Two buffers are blended by a magnet that coils turn from outside. This piece is the vessel. Datum: its lower end, z up the axis, in mm.

- Volume 1.4 mL between its floor and a plug whose foot is at z 31. The magnet is 10.8 across.
- Plug: diameter 10.96, O-ring at z 34, flange resting on the vessel's top at z 42.
- A cap with an M18 × 1 thread, from z 29.2 up, holds the plug.
- A ring of stainless steel 316, which is not magnetic, lies round the vessel from z 10 to 29 and takes the bursting load there. Its bore is 18, and a 3.2 hole lets the set screw through.
- A holder with a 20.2 bore stands from z 10 to 26. An M3 set screw at z 12.8 keeps the vessel from turning or dropping.
- Inlet from below: coned 10-32 port for 1/16 inch tube.
- 200 bar, so the plug pulls with 1.9 kN. Salt buffers, 1 M sodium hydroxide.
- 1,200 a year.

The wall lies between coils and magnet, so it must not screen the field, and it must stand caustic. PPSU does both, and a round vessel is turned from bar.

The chamber is 11 mm wide, which leaves the magnet 0.1 mm all round. With its floor at z 16 it holds 1.4 mL below the plug. The bore runs on at the same width to the top, with a chamfer that leads the O-ring in.

The neck is 18 mm outside, to suit the steel ring, and carries the cap's thread from z 28 up. The plug's 1.9 kN pulls on about 130 mm² inside the thread, or 15 MPa. The hoop stress is higher: the ring ends at z 29, but the pressure reaches the O-ring at z 34. Over those 5 mm the neck, 16.8 mm across at the thread's root, would bear 50 MPa at its bore if it stood alone. With the pull of 15 MPa and the 20 MPa that press on the bore, this makes an equivalent stress of 61 MPa, and PPSU yields at about 70 MPa. Ring and cap take a share of that, but how much depends on the thread's play. This is the vessel's weakest place, so a vessel with its ring and cap on must first pass a water test at 300 bar, 1.5 times the working pressure. Its thread must be as loose as the tolerances allow, and its bore must not stay wider afterwards. If it does, the vessel must be turned from PEEK, which yields at about 100 MPa: even alone, the neck would come to 91 MPa in that test.

Below z 10 a 30 mm base bears up against the holder. It also gives the tube port its depth: the tube stops at z 9.8, and a 0.8 mm hole leads on into the chamber. The set screw's seat is only 1.2 mm deep and lies below the chamber's floor, so it doesn't weaken the chamber's wall.

CAD program (build123d, mm):

```python
"""Mixer body."""

import math
from build123d import *

CHANNEL, WIDE_CHANNEL, DRILL_REACH = 0.8, 1.5, 13.5
SMALL_PORT = dict(tap=4.83, pitch=0.794, d=4, depth=5.8, tap_depth=4.6, coned=True)  # 10-32 UNF coned port for 1/16 inch tube
CONE, PILOT_D, PILOT_L = 40, 1.65, 0.8  # the cone closes the ferrule, and the pilot's end stops the tube
CONE_L = (SMALL_PORT["d"] - PILOT_D) / 2 / math.tan(math.radians(CONE / 2))
TUBE_STOP = SMALL_PORT["depth"] + CONE_L + PILOT_L
MIXER_D = 30
MIXER_FLANGE = 10
CHAMBER_D = 11
CHAMBER_FLOOR = 16
MIXER_NECK = 42
SLEEVE = (18, 20, 19)
MIXER_KEY = 2.8
X, Y, Z = Vector(1, 0, 0), Vector(0, 1, 0), Vector(0, 0, 1)
CUT = Mode.SUBTRACT


def spot(at=(0, 0, 0), z=Z, x=None):
    """A place, with its z axis and, where it matters, its x axis."""
    z = Vector(z).normalized()
    x = Vector(x) if x is not None else X if abs(z.X) < 0.9 else Y
    return Location(Plane(Vector(at), x - z * x.dot(z), z))


def hole(at, along, d, depth, **more):
    """A drilled hole: its mouth, its way, and the depth of its full diameter."""
    return dict(at=Vector(at), along=Vector(along).normalized(), d=d, depth=depth, **more)


def drill(holes):
    """Cuts holes into the piece that is being built."""
    tools = []
    for h in holes:
        r, lead = h["d"] / 2, h.get("lead", 1)
        steps = [(r, -lead)]
        if "tap" in h:
            steps = [(h["tap"] / 2, -lead), (h["tap"] / 2, h["tap_depth"]), (r, h["tap_depth"])]
        if "taper" in h:
            steps = [(h["taper"] / 2, -lead), (h["taper"] / 2, 0)]
        if "countersink" in h:
            steps = [(h["countersink"] / 2, -lead), (h["countersink"] / 2, 0), (r, h["countersink"] / 2 - r)]
        floor = [(0, h["depth"] + (0 if h.get("flat") else 0.6 * r))]
        if h.get("coned"):
            floor = [(PILOT_D / 2, h["depth"] + CONE_L), (PILOT_D / 2, TUBE_STOP), (0, TUBE_STOP + 0.3 * PILOT_D)]
        outline = [(0, -lead), *steps, (r, h["depth"]), *floor]
        tool = Solid.revolve(Face(Wire.make_polygon([(u, 0, v) for u, v in outline])), 360, Axis.Z)
        tools.append(spot(h["at"], h["along"]) * Rot(0, 0, 17) * tool)
    if tools:
        add(tools, mode=CUT, clean=False)


def turn(profile, mode=Mode.ADD):
    """Revolves a profile of (radius, z) about Z."""
    revolve(Face(Wire.make_polygon([(r, 0, z) for r, z in profile])), Axis.Z, mode=mode)


def channel(start, end, least=CHANNEL, **more):
    """A fine hole from one point to another, no finer than its length lets a drill be."""
    way = Vector(end) - Vector(start)
    return hole(start, way, max(least, math.ceil(10 * way.length / DRILL_REACH) / 10), round(way.length + 0.05, 1), **more)


def port(at, toward, kind=SMALL_PORT):
    """A tube port and the channel from it to a point inside."""
    way = (Vector(toward) - Vector(at)).normalized()
    stop, least = (TUBE_STOP, CHANNEL) if kind is SMALL_PORT else (kind["depth"], WIDE_CHANNEL)
    return [hole(at, way, **kind), channel(Vector(at) + way * stop, toward, least)]


NECK_R = SLEEVE[0] / 2
MIXER_BODY_PROFILE = [(0, 0), (MIXER_D / 2 - 1, 0), (MIXER_D / 2, 1), (MIXER_D / 2, MIXER_FLANGE), (NECK_R, MIXER_FLANGE), (NECK_R, MIXER_NECK - 0.6), (NECK_R - 0.6, MIXER_NECK),
                      (CHAMBER_D / 2 + 0.6, MIXER_NECK), (CHAMBER_D / 2, MIXER_NECK - 1.2), (CHAMBER_D / 2, CHAMBER_FLOOR), (0, CHAMBER_FLOOR)]
MIXER_BODY_HOLES = [*port((0, 0, 0), (0, 0, CHAMBER_FLOOR + 0.3)), hole((NECK_R, 0, MIXER_FLANGE + MIXER_KEY), -X, 3.2, 1.2)]
profile = MIXER_BODY_PROFILE
holes = MIXER_BODY_HOLES

with BuildPart() as part:
    turn(profile)
    drill(holes)

result = part.part
```
